This ring closes the front of a 45 mm joint motor and holds its output bearing in. Heights count from the barrel's front face.

- The bearing's outer ring, 37 mm across, sits in the barrel and stands out to 0.8. Centre this ring on the bearing, and squeeze the bearing by 0.02 mm. A shim behind the bearing, picked for each unit after gauging seat, bearing and ring, takes up their tolerances. Touch nothing of the bearing inside 35.4 mm diameter.
- The output, 33 mm across, turns in the opening from 1.0 to 2.5, and must stay proud of the ring.
- The barrel has six M2 threads on a 40 mm circle from 30 degrees, for holding the ring, and six M2.5 on a 41 mm circle from 0 degrees.
- The robot's link lies flat on the ring and is screwed through it into the M2.5 threads.

A side load on the output tilts the bearing with 1.1 N m. The place is dusty. We need 1,500 a year.

The ring must centre itself on the bearing and clamp it, and still give the link a flat face. I turn it from 6061 tube, drill and countersink it on the mill, and anodise it black.

It is 2 mm thick, so the output stands 0.5 mm proud. That also takes the 1.1 mm deep countersinks for flush M2 heads, with 0.9 mm of plain hole below.

At the back, a 37.03 mm recess slips over the bearing. Its floor lies at 0.78 mm against the bearing's 0.8, which gives the 0.02 mm squeeze once the shim is picked to suit. Inside 35.4 mm the floor drops to 1.0 mm, so the seal has 0.2 mm of room.

The 33.8 mm opening leaves a gap of 0.4 mm round the output, narrow enough to keep coarse grit away from the seal. The link's screws pass through 2.7 mm holes, with 0.65 mm of metal outside them.

The model, in CadQuery:

```python
"""Front ring."""

import cadquery as cq

M2 = (2, 0.4)
SLIP = 0.03  # play of a slip fit
EDGE, LEAD_IN = 0.2, 0.3  # broken edges; chamfers that guide a part in
BODY_D = 45
RING_T = 2
POST_ANGLE = 30
RING_BORE, RING_BEVEL = 33.8, 0.5
RING_SCREWS = 6
RING_SCREW_PCD = 40
MOUNTS, MOUNT_PCD = 6, 41  # the fixed link's face: six M2.5
M2_CLEAR, M2_5_CLEAR = 2.2, 2.7  # ISO 273 fine
M2_HEAD = (4, 1.2, 1.3)
M2_SINK_D = M2[0] + 2 * M2_HEAD[1]
OUTPUT_BEARING = (30, 37, 4)  # 6706-2RS C3, bonded on the output, whose growth takes 14 of its 13 to 28 um of play at 68 C
OUTER_LAND_D = 35.4
SEAL_CLEAR = 0.2
RING_PILOT = 0.8  # the output bearing stands this far into the front ring and centres it
RING_NIP = 0.02  # the front ring clamps the output bearing on the barrel's shoulder

INNER, OUTER = cq.selectors.RadiusNthSelector(0), cq.selectors.RadiusNthSelector(-1)

pilot_d, land, relief = OUTPUT_BEARING[1] + SLIP, RING_PILOT - RING_NIP, RING_PILOT + SEAL_CLEAR
ring = (
    cq.Workplane("XZ")
    .polyline([
        (pilot_d / 2, 0), (BODY_D / 2, 0), (BODY_D / 2, RING_T), (RING_BORE / 2, RING_T), (RING_BORE / 2, relief),
        (OUTER_LAND_D / 2, relief), (OUTER_LAND_D / 2, land), (pilot_d / 2, land),
    ])
    .close()
    .revolve(360, (0, 0), (0, 1))
    .faces("<Z").edges(INNER).chamfer(LEAD_IN)
    .faces("<Z").edges(OUTER).chamfer(EDGE)
    .faces(">Z").edges(OUTER).chamfer(EDGE)
    .faces(">Z").edges(INNER).chamfer(RING_BEVEL)
)
ring = (
    ring.faces(">Z").workplane(origin=(0, 0, RING_T))
    .polarArray(RING_SCREW_PCD / 2, POST_ANGLE, 360, RING_SCREWS)
    .cskHole(M2_CLEAR, M2_SINK_D, 90)
    .polarArray(MOUNT_PCD / 2, 0, 360, MOUNTS)
    .hole(M2_5_CLEAR)
)

result = ring
```
